A brace rod joins two arms of a coil frame. Its stepped end enters a 12.7 mm hole through the arm and stops 1.27 mm short of the arm's outer face. This part closes the hole and clamps arm and rod together.

- Screw: M8 countersunk, nylon, 90° head of 14.5 mm diameter, into the rod's end. The head must not stand proud, as hands and clothing pass here.
- Pull along the rod: 100 N, when a coil housing is pushed endways.
- Room: a patient's leg may pass 9.75 mm from the rod's axis; up to 9 mm is free outwards from the arm.
- Non-magnetic.
- 20 a year.

With the rod's end 1.27 mm below the surface, a disc over the hole presses on the arm and not on the rod, so tightening the screw really clamps. The leg limits the disc's radius to 9.75 mm, and I make it 19.05 mm in diameter. That leaves a ring of 158 mm² bearing on the arm, so 100 N gives only 0.6 MPa.

The thickness follows from the screw. A countersink 17.3 mm wide narrows to the 8.4 mm hole over 4.45 mm of depth; at 5.08 mm the disc holds all of it, and the head lies below the surface. About 0.9 mm of flat rim remains outside.

It is turned from acetal rod, countersunk in the same chucking and parted off.

The model, in CadQuery:

```python
"""Rod washer."""

import cadquery as cq

IN = 25.4
M8_CLEAR = 8.4
M8_SINK = 17.3
ROD_D = 0.75 * IN
WASHER_T = 0.2 * IN

d = ROD_D
thickness = WASHER_T

result = (
    cq.Workplane("XY")
    .circle(d / 2)
    .extrude(thickness)
    .faces(">Z")
    .workplane(origin=(0, 0, thickness))
    .cskHole(M8_CLEAR, M8_SINK, 90)
)
```
